People may touch this soft cover on a robot's forearm, a tube 111 mm long that narrows from 81 mm at its ends to 68 mm in the middle. From the tube's elbow end, a rubber ring 82 mm across covers -8.7 to 0 mm and should be gripped, another ring begins at 111 mm and must stay free, and a sensing pad of 40.3 mm outer radius lies under the cover from 20 to 91 mm, over 300° of the circumference. A fitter must take the cover off by hand with both neighbours in place, using the arm's standard clasps (a bar 21 x 3.8 x 1.3 mm on two barbed legs 16 mm apart and 5 mm deep); a 20 mm hose strap goes round it, and 500 are needed a year.

Both ends of the forearm are occupied, so a closed sleeve could never go on. I press the cover in silicone, which is soft to the hand and stretches, and slit it along its whole length. A blade on the mould's mandrel forms the 0.6 mm slit.

The bore has a radius of 40.35 mm. It just holds the pad, and grips the elbow ring, which is 0.65 mm larger in radius. At the far end a 6.5 mm band is 0.9 mm smaller in radius than the tube and grips it. The cover ends at 110.4 mm, short of the second ring.

Outside, the radius falls from 46.8 mm at the ends to 45 mm in the middle; the strap sits close by. Three clasps at 12, 52 and 92 mm shut the slit, in the part of the circumference that the pad leaves free. Their bars lie flush, and a slot on each side lets a fingernail lift them. Shallow slanted grooves run round most of both ends.

The part in FreeCAD (millimetres):

```python
"""Forearm skin."""

import math
import FreeCAD as App
import Part
from FreeCAD import Vector

FOREARM = 230
LAND = 8.7
SMALL_PORT_X = 59
SMALL_PORT_D = 81
ELBOW_PORT_X = 60
FOREARM_TUBE_LENGTH = FOREARM - ELBOW_PORT_X - SMALL_PORT_X
FOREARM_TUBE_WAIST_D = 68
SKIN_GRIP = 0.9
GROOVES = 36
GROOVE_R = 2.5
GROOVE_DEPTH = 0.55
GROOVE_SLANT = -32
SLEEVE_START = -LAND
SLEEVE_R = (46.8, 45, 46.8)
SLEEVE_BAND = 6.5
SKIN_SLIT, CLASP_LENGTH, CLASP_WIDTH, CLASP_THICK, CLASP_R = 0.6, 21, 3.8, 1.3, 46.5  # every skin opens at a slit to go on, and clasps shut it
CLASP_LEGS, CLASP_LEG, CLASP_DEPTH, CLASP_BARB, CLASP_BARB_LENGTH = 16, 1.6, 5, 0.5, 1.4
SLEEVE_CLASPS_Z = (12, 52, 92)
SLEEVE_CLASPS_OFF = 4
NAIL_WIDTH, NAIL_ENDS, NAIL_DEPTH = 2.2, (-12, -1), CLASP_THICK + 0.4
CARRIER = 1.5
FOIL = 0.3
PAD_THICK = CARRIER + 2 * FOIL
FOREARM_PAD_R = 38.2

ORIGIN = Vector(0, 0, 0)
X_AXIS = Vector(1, 0, 0)
Y_AXIS = Vector(0, 1, 0)
Z_AXIS = Vector(0, 0, 1)


def spaced(count):
    """Even angles, half a step off +x."""
    return [180 / count + k * 360 / count for k in range(count)]


def turn(corners):
    """Revolves a half section (r, z) about the z axis; its seam looks along -x."""
    points = [Vector(r, 0, z) for r, z in corners]
    section = Part.Face(Part.makePolygon(points + points[:1]))
    return section.revolve(ORIGIN, Z_AXIS, 360).rotated(ORIGIN, Z_AXIS, 180)


def rod(d, z0, z1):
    return Part.makeCylinder(d / 2, abs(z1 - z0), Vector(0, 0, min(z0, z1)))


def block(x, y, z):
    """From (low, high) on each axis."""
    return Part.makeBox(x[1] - x[0], y[1] - y[0], z[1] - z[0], Vector(x[0], y[0], z[0]))


def outline(points):
    curve = Part.BSplineCurve()
    curve.interpolate([Vector(r, 0, z) for r, z in points])
    return curve.toShape()


def spun(points):
    """The solid inside a smooth outline (r, z); its seam looks along -x."""
    (r0, z0), (r1, z1) = points[0], points[-1]
    ends = Part.makePolygon([Vector(r1, 0, z1), Vector(0, 0, z1), Vector(0, 0, z0), Vector(r0, 0, z0)])
    section = Part.Face(Part.Wire([outline(points), *ends.Edges]))
    return section.revolve(ORIGIN, Z_AXIS, 360).rotated(ORIGIN, Z_AXIS, 180)


def radius_at(points, z):
    return min(outline(points).discretize(Number=401), key=lambda p: abs(p.z - z)).x


def waist():
    end, thin = SMALL_PORT_D / 2, FOREARM_TUBE_WAIST_D / 2
    return [(thin + (end - thin) * share, FOREARM_TUBE_LENGTH * k / 6) for k, share in enumerate((1, 0.58, 0.17, 0, 0.17, 0.58, 1))]


def slanted_grooves(r, z, angles):
    """Straight round grooves that lie askew on a round skin. They run out toward its middle; toward its ends, where it widens, they stop about 0.3 deep."""
    groove = rod(2 * GROOVE_R, -17, 17).rotated(ORIGIN, X_AXIS, GROOVE_SLANT).translated(Vector(r + GROOVE_R - GROOVE_DEPTH, 0, z))
    return [groove.rotated(ORIGIN, Z_AXIS, a) for a in angles]


def clasp_place(outline_points, z):
    """On a skin's surface at +x: z looks outward, y runs across the slit."""
    turned = App.Rotation(Vector(0, 0, 1), Vector(0, -1, 0), Vector(1, 0, 0), "ZXY")
    return App.Placement(Vector(radius_at(outline_points, z), 0, z), turned)


def clasp_legs(play=0):
    """Two legs, each with a barb toward the slit."""
    inside, outside, tip, barb = (CLASP_LEGS - CLASP_LEG) / 2 - play, (CLASP_LEGS + CLASP_LEG) / 2 + play, -CLASP_DEPTH - play, CLASP_BARB_LENGTH - CLASP_DEPTH + play
    corners = [(outside, -CLASP_THICK), (outside, tip), (inside, tip), (inside - CLASP_BARB, barb), (inside, barb), (inside, -CLASP_THICK)]
    legs = []
    for side in (1, -1):
        points = [Vector(-CLASP_WIDTH / 2, side * y, z) for y, z in corners]
        legs.append(Part.Face(Part.makePolygon(points + points[:1])).extrude(Vector(CLASP_WIDTH, 0, 0)))
    return legs


def clasp_bend(r):
    """A cylinder along x, with its seam at the bottom."""
    return Part.makeCylinder(r, CLASP_WIDTH + 2).rotated(ORIGIN, Y_AXIS, 90).translated(Vector(-CLASP_WIDTH / 2 - 1, 0, -CLASP_R))


def clasp_seat(reach=1):
    """The recess for a clasp's bar, and a pocket for each leg."""
    bar = block((-CLASP_WIDTH / 2, CLASP_WIDTH / 2), (-CLASP_LENGTH / 2 - 0.1, CLASP_LENGTH / 2 + 0.1), (-CLASP_DEPTH, reach)).cut(clasp_bend(CLASP_R - CLASP_THICK))
    return bar.Solids[0].multiFuse(clasp_legs(0.04)).removeSplitter().Solids[0]


def nail_slot(side, reach=1):
    """Beside a clasp, so that a fingernail gets under its bar."""
    slot = block((-NAIL_WIDTH / 2, NAIL_WIDTH / 2), NAIL_ENDS, (-CLASP_DEPTH, reach)).cut(clasp_bend(CLASP_R - NAIL_DEPTH))
    return slot.Solids[0].translated(Vector(side * (CLASP_WIDTH + NAIL_WIDTH) / 2, 0, 0))


SLEEVE_END = FOREARM_TUBE_LENGTH - 0.6
SLEEVE_OUTLINE = list(zip(SLEEVE_R, (SLEEVE_START, (SLEEVE_START + SLEEVE_END) / 2, SLEEVE_END)))
SLEEVE_CLASPS = [clasp_place(SLEEVE_OUTLINE, z) for z in SLEEVE_CLASPS_Z]


def forearm_skin_outside():
    body = spun(SLEEVE_OUTLINE)
    for z in (SLEEVE_START + 22, SLEEVE_END - 22):
        body = body.cut(slanted_grooves(radius_at(SLEEVE_OUTLINE, z), z, [a for a in spaced(GROOVES) if 40 < a < 330]))
    body = body.cut([nail_slot(side).transformed(place.toMatrix()) for place in SLEEVE_CLASPS for side in (1, -1)])
    body = body.cut([clasp_seat().transformed(place.toMatrix()) for place in SLEEVE_CLASPS])
    return body.Solids[0]


def sleeve_core(past=1):
    """The sleeve's bore, which holds the pad and grips the elbow ring; the band that grips the tube's far end; and the slit."""
    ends, room = (SLEEVE_START - past, SLEEVE_END + past), FOREARM_PAD_R + PAD_THICK + 0.05
    band = radius_at(waist(), SLEEVE_END - SLEEVE_BAND / 2) - SKIN_GRIP
    bore = turn([(0, ends[0]), (room, ends[0]), (room, SLEEVE_END - SLEEVE_BAND - 1), (band, SLEEVE_END - SLEEVE_BAND), (band, ends[1]), (0, ends[1])])
    slit = block((30, SLEEVE_R[0] + 1), (-SKIN_SLIT / 2, SKIN_SLIT / 2), ends).rotated(ORIGIN, Z_AXIS, -SLEEVE_CLASPS_OFF)
    return [bore, slit]


skin = forearm_skin_outside().cut(sleeve_core())

result = skin.Solids[0]
Part.show(result)
```
